Seat for the sprung idler of a sealing belt. Datum: the idler's centre in work; x outward along the belt, y across, z forward from the mounting plate, in mm.

- Plate: M4 threads at (20,±12).
- It carries a sliding block, x ±12, y ±10, back face at z 4. The block must stop after 10 inward and 3 outward.
- A 5.95 rod, fixed in the block by an M4 set screw from the +y side, runs along x at z 9.5 from x -55 to beyond 44. It needs guiding on both sides of the block.
- A spring round the rod, 10 across, pushes the block outward from x -46: 58 N in work, 92 N with the block fully in.
- The belt pulls the block inward with 47 N at z 46.
- To track the belt, the axle must tilt in the x-z plane by at least 0.5° each way, set from the front. The idler, 49 across, covers everything from z 35.
- A second seat lies 49.4 away across y.
- 6,000 yearly.

Guiding and tracking are both needed in little space, so I let the whole seat tilt. It stands on a narrow heel at x 22 and on two M4 tracking screws at x -28. The mounting screws at x 20 lie between them and press it onto both. Half a turn moves the screws 0.35 mm over 50 mm, or 0.4°. They stand 30 mm from the idler's centre, outside its 24.5 mm radius, so a key reaches them.

At 6,000 a year a die pays, and A380 forms the lugs, pads, ribs and heel in one shot. Only the working faces and the holes are machined. The bed is milled to z 3.9, 0.1 mm behind the block, and keeps it from turning. The same cut leaves stops at x -22 and 15, which give the 10 and 3 mm of travel.

The rod runs in 6 mm holes through a lug at each end. The inner lug is 5 mm thick and takes the spring. The floor beside it, 18 x 3.2 mm, takes 92 N x 6.9 mm on a section of 31 mm³, or 20 MPa. The milled bed, 35 x 2.9 mm, takes the largest moment, where it meets the outer lug. The mounting screws stand 2 mm from the heel's middle, so 4% of their pull lands on the tracking screws: 160 N, with 2 kN in each mounting screw. Over 43 mm that is 6.9 N m, and on a plain bed's 49 mm³ it would make 140 MPa. A380 yields at about 160 MPa, and raising the tracking screws adds more. For 0.5° they rise 0.44 mm and stretch the mounting screws by up to a 25th of that. At 84 kN/mm this brings each mounting screw to 3.5 kN, which takes class 8.8, and the load on the tracking screws to 280 N. Lowering them as far still leaves 0.5 kN in each mounting screw. A plain bed could see up to 245 MPa, so a rib runs along each side from pad to outer lug, at y 12 to 16 and up to z 9. A 4 mm cutter mills the bed between the ribs, and the round corners it leaves stay clear of the block. That gives 112 mm³ and 108 MPa at 280 N. The rib on the +y side dips to z 7 from x -3 to 6, to let in the rod's set screw and its key. The dip leaves 79 mm³ for 280 N x 34 mm, or 121 MPa, the most in the bed. The screw pads are 9 mm high for 8 mm of thread, and leave 13 mm between them for the spring.

The model, in FreeCAD:

```python
"""Idler seat."""

import math
import FreeCAD as App
import Part
from FreeCAD import Vector

DRAFT = 1.5
CORE_DRAFT = 3
CLEAR_M4 = 4.5
M4 = 4
AXLE_AHEAD = 22
SLIDER_HALF = 12
IDLER_IN = 10
IDLER_OUT = 3
ROD_AHEAD = 9.5
LUG_W, LUG_H, IDLER_SEAT_W = 10, 14, 35
SLIDER_H = 18
ROD_BORE = 6
ROD_L = 112
LUG_LEFT = -46
LUG_WALL = 5
LUG_NOSE = 18
BED_H = AXLE_AHEAD - SLIDER_H - 0.1
BED_CAST = 4.2
JACK_PAD = 9
BED_RIB = (12, 16)
RIB_DIP, RIB_DIP_H = (-3, 6), 7
IDLER_HOLES = [(SLIDER_HALF + IDLER_OUT + LUG_W / 2, s * 12) for s in (-1, 1)]
JACKS, SEAT_HEEL, SEAT_HEEL_H = [(-28, s * 11) for s in (-1, 1)], (20.5, 23.5), 1


def outline(points, z, inset=0):
    """A closed wire at height z through corners (x, y, radius), moved inwards by inset."""
    area = sum(a[0] * b[1] - a[1] * b[0] for a, b in zip(points, points[1:] + points[:1]))
    points = points if area > 0 else points[::-1]
    corners = []
    for before, here, after in zip(points[-1:] + points[:-1], points, points[1:] + points[:1]):
        p = Vector(here[0], here[1], z)
        u = (Vector(before[0], before[1], z) - p).normalize()
        v = (Vector(after[0], after[1], z) - p).normalize()
        half = u.getAngle(v) / 2
        middle = (u + v).normalize()
        # an inside corner moves the other way and its radius grows
        shift = math.copysign(inset, v.cross(u).z)
        p = p + middle * (shift / math.sin(half))
        r = here[2] - shift
        corners.append((p + u * (r / math.tan(half)), p + middle * (r / math.sin(half) - r), p + v * (r / math.tan(half))))
    edges = []
    for corner, following in zip(corners, corners[1:] + corners[:1]):
        edges.append(Part.Arc(*corner).toShape())
        edges.append(Part.LineSegment(corner[2], following[0]).toShape())
    return Part.Wire(edges)


def oblong(length, width, r, at=(0, 0)):
    return [(at[0] + a * length / 2, at[1] + b * width / 2, r) for a, b in ((-1, -1), (1, -1), (1, 1), (-1, 1))]


def slab(x, y, z):
    return Part.makeBox(x[1] - x[0], y[1] - y[0], z[1] - z[0], Vector(x[0], y[0], z[0]))


def holes(places, d, start, end):
    return [Part.makeCylinder(d / 2, end - start, Vector(x, y, start)) for x, y in places]


def tapered(points, start, end, angle=DRAFT):
    """A prism with draft: it narrows from start to end."""
    inset = abs(end - start) * math.tan(math.radians(angle))
    return Part.makeLoft([outline(points, start), outline(points, end, inset)], True, True)


def root_fillets(part, level, radius):
    """Rounds the inside corners around all that stands on the flat face at this level."""
    bed = next(f for f in part.Faces if all(abs(v.Z - level) < 1e-4 for v in f.Vertexes))
    rim = bed.OuterWire
    return part.makeFillet(radius, [e for w in bed.Wires if not w.isSame(rim) for e in w.Edges])


def idler_seat_casting():
    left, right, half, nose = LUG_LEFT - LUG_WALL - 1.2, SLIDER_HALF + IDLER_OUT + LUG_W + 0.5, IDLER_SEAT_W / 2, LUG_NOSE / 2
    pad, stop, face, rim = JACKS[0][0] - 4.5, 0.5 - SLIDER_HALF - IDLER_IN, right - LUG_W - 1, half - 1.2
    both = lambda side: side + [(x, -y, r) for x, y, r in side[::-1]]
    bed = tapered(both([(left, nose, 3), (pad - 1.2, nose, 2), (pad - 1.2, half, 4), (right, half, 4)]), SEAT_HEEL_H, BED_CAST, CORE_DRAFT)
    parts = [
        tapered(oblong(SEAT_HEEL[1] - SEAT_HEEL[0], 2 * rim, 1, (sum(SEAT_HEEL) / 2, 0)), SEAT_HEEL_H, 0, 30),
        # two walls guide the push rod
        tapered(oblong(LUG_WALL, LUG_NOSE - 2.4, 2, (LUG_LEFT - LUG_WALL / 2, 0)), BED_CAST, LUG_H),
        tapered(both([(face, rim, 3), (right - 1.2, rim, 4), (right - 1.2, 7.7, 3), (face + LUG_WALL, 7.7, 1)]), BED_CAST, LUG_H),
    ]
    for s in (-1, 1):  # pads for the tracking screws; they stop the slider
        parts.append(tapered([(pad, s * 6.5, 2), (stop, s * 6.5, 1), (stop, s * rim, 2), (pad, s * rim, 3)], BED_CAST, JACK_PAD, CORE_DRAFT))
    part = root_fillets(bed.fuse(parts).removeSplitter(), BED_CAST, 0.6)
    # a rib along each side stiffens the bed, from pad to outer lug; its inner face has stock for milling
    first, last, near, far = stop - 3.5, face + 4.5, BED_RIB[0] - 0.5, BED_RIB[1]
    ribs = [tapered(oblong(last - first, far - near, 1, ((first + last) / 2, s * (near + far) / 2)), BED_H, JACK_PAD, CORE_DRAFT) for s in (-1, 1)]
    # one rib dips, to let in the rod's set screw and its key
    dip = tapered(oblong(RIB_DIP[1] - RIB_DIP[0], 9, 1, (sum(RIB_DIP) / 2, sum(BED_RIB) / 2)), JACK_PAD, RIB_DIP_H, CORE_DRAFT)
    return part.fuse(ribs).cut(dip)


part = idler_seat_casting()
# milled between the ribs; the cutter's corner radius of 2 is left off
part = part.cut(slab((-SLIDER_HALF - IDLER_IN, SLIDER_HALF + IDLER_OUT), (-BED_RIB[0], BED_RIB[0]), (BED_H, LUG_H)))
part = part.cut(Part.makeCylinder(ROD_BORE / 2, 2 * ROD_L, Vector(-ROD_L, 0, ROD_AHEAD), Vector(1, 0, 0)))
part = part.cut(holes(IDLER_HOLES, CLEAR_M4, 0, LUG_H))
part = part.cut(holes(JACKS, M4, 0, JACK_PAD))

result = part.removeSplitter()
Part.show(result)
```
